Under the deck of a robot's base, a spur pair drives the first axis in grease. This part encloses the pair and carries the motor's mount. Depths count down from the deck's underside, positions from the main axis.
- The deck offers a flat reaching 57 mm round the axis and 82 mm behind it. M4 threads lie on a 100 mm circle at 0, ±67.5 and ±112.5°, and 4 mm dowel positions at 45 and −90°.
- Gear: 82 mm over the teeth, depth 4 to 14, screw heads to 17.
- Pinion: 34 mm over the teeth, depth 3 to 15, axis 56 mm behind.
- A 40 mm cable pipe, turning with the first axis, passes the middle and needs a 40x52x8 seal.
- The motor mount meets the case at depth 27, with a 38 mm spigot and M4 screws on 24 x 72 mm.
- Grease is filled and vented from behind. A cable bracket and an earth wire fix underneath.
- Tooth force 190 N at peak. Yearly need: 1,200.

The case sets the 56 mm gear centres, so position matters more than strength. I mill it from 6061 plate in three set-ups, which puts the pocket, the mount's bore and the dowel holes in one accurate block.

It is 27 mm thick. A pocket 18 mm deep follows both gears with 2.5 mm round their tips, and clears the gear's screw heads by 1 mm. That leaves a 9 mm floor: 8 mm for the pipe's seal and a 1 mm shoulder behind it. The floor is bored through at 38 mm for the motor mount's spigot.

Two 4 mm dowels, pressed into the case, locate it on the deck; five M4 screws hold it. Their holes run the full height, so the screws go in from below.

Two M5 threads through the rear wall serve as grease inlet and vent. The underside has tapped holes for the mount, the cable bracket and the earth screw.

CAD program (CadQuery, mm):

```python
"""Gear case. Levels count up from the underside of the base's foot: the deck's underside is at 168. The main axis is z, and x points forward."""

from math import acos, atan2, cos, hypot, pi, radians, sin
import cadquery as cq


def corners(width, height, u=0, v=0):
    return [(u + i * width / 2, v + j * height / 2) for i, j in ((-1, -1), (1, -1), (1, 1), (-1, 1))]


def polar(d, angles):
    return [(d / 2 * cos(radians(a)), d / 2 * sin(radians(a))) for a in angles]


def normal(a, b):
    """The outward direction of the tangent from one circle of a chain to the next."""
    return atan2(b[1] - a[1], b[0] - a[0]) - acos((a[2] - b[2]) / hypot(b[0] - a[0], b[1] - a[1]))


LEAD_IN = 0.4
PITCH = {3: 0.5, 4: 0.7}
CLEAR = {4: 4.5}
DOWEL_D = 4
DECK_UNDER = 168
S_MODULE = 1
S_PINION_TEETH = 32
S_GEAR_TEETH = 80
S_MOTOR_X = -S_MODULE * (S_PINION_TEETH + S_GEAR_TEETH) / 2
CASE_Z = 141
CASE_SIDE = [(0, 0, 56), (-64, 27, 16), (-64, -27, 16)]
CASE_ROOM, CASE_FLOOR = [(0, 0, 43.5), (S_MOTOR_X, 0, 19.5)], 150
CASE_SCREWS, CASE_DOWELS = polar(100, (0, 67.5, 112.5, -112.5, -67.5)), polar(100, (45, -90))
MOUNT_SCREWS = corners(24, 72, S_MOTOR_X)
BASE_SUPPORT_SCREWS, EARTH_STUD = [(41, -5), (41, 5)], (38, 32)
CASE_REAR = CASE_SIDE[1][2] - CASE_SIDE[1][0]
CASE_PORTS = [(-10, 154), (10, 156.5)]  # grease inlet and vent, reached from behind

TOP = cq.Plane((0, 0, DECK_UNDER), (1, 0, 0), (0, 0, 1))
UNDERSIDE = cq.Plane((0, 0, CASE_Z), (1, 0, 0), (0, 0, -1))
BASE_SUPPORT_AT = cq.Plane((0, 0, CASE_Z), (cos(radians(34)), sin(radians(34)), 0), (0, 0, -1))
BEHIND = cq.Plane((-CASE_REAR, 0, 0), (0, -1, 0), (-1, 0, 0))


def prism(chain, z0, z1):
    """A solid whose outline wraps a chain of circles."""
    normals = [normal(a, b) for a, b in zip(chain, chain[1:] + chain[:1])]

    def rim(k, angle):
        u, v, r = chain[k]
        return u + r * cos(angle), v + r * sin(angle)

    profile = cq.Workplane("XY", origin=(0, 0, z0)).moveTo(*rim(-1, normals[-1]))
    for k, leave in enumerate(normals):
        arrive = normals[k - 1]
        swept = (leave - arrive) % (2 * pi)
        profile = profile.lineTo(*rim(k, arrive)).threePointArc(rim(k, arrive + swept / 2), rim(k, leave))
    return profile.close().extrude(z1 - z0)


def drill(body, plane, places, d, depth):
    return body.copyWorkplane(cq.Workplane(plane)).pushPoints(places).hole(d, depth)


def tap(body, plane, places, d, depth):
    """Tapped holes, with the drilling that goes before the tap."""
    body = drill(body, plane, places, d, depth)
    return drill(body, plane, places, d - PITCH[d], depth + 3 * PITCH[d])


case = prism(CASE_SIDE, CASE_Z, DECK_UNDER).cut(prism(CASE_ROOM, CASE_FLOOR, DECK_UNDER))

# stepped bore on the main axis and motor seat, both open below
case = drill(case, UNDERSIDE, [(0, 0)], 44, CASE_FLOOR - CASE_Z)
case = drill(case, UNDERSIDE, [(0, 0)], 52, 149 - CASE_Z)
case = drill(case, UNDERSIDE, [(S_MOTOR_X, 0)], 38, CASE_FLOOR - CASE_Z)
case = case.faces("<Z").edges().filter(lambda e: e.IsClosed()).chamfer(LEAD_IN)

case = drill(case, TOP, CASE_SCREWS, CLEAR[4], DECK_UNDER - CASE_Z)
case = drill(case, TOP, CASE_DOWELS, DOWEL_D, 6)
case = drill(case, TOP, CASE_DOWELS, DOWEL_D - 0.2, 7)
case = tap(case, UNDERSIDE, MOUNT_SCREWS, 4, 11)
case = tap(case, UNDERSIDE, [EARTH_STUD], 4, 8)
case = tap(case, BASE_SUPPORT_AT, BASE_SUPPORT_SCREWS, 3, 6)
case = drill(case, BEHIND, CASE_PORTS, 5, 10)

result = case
```
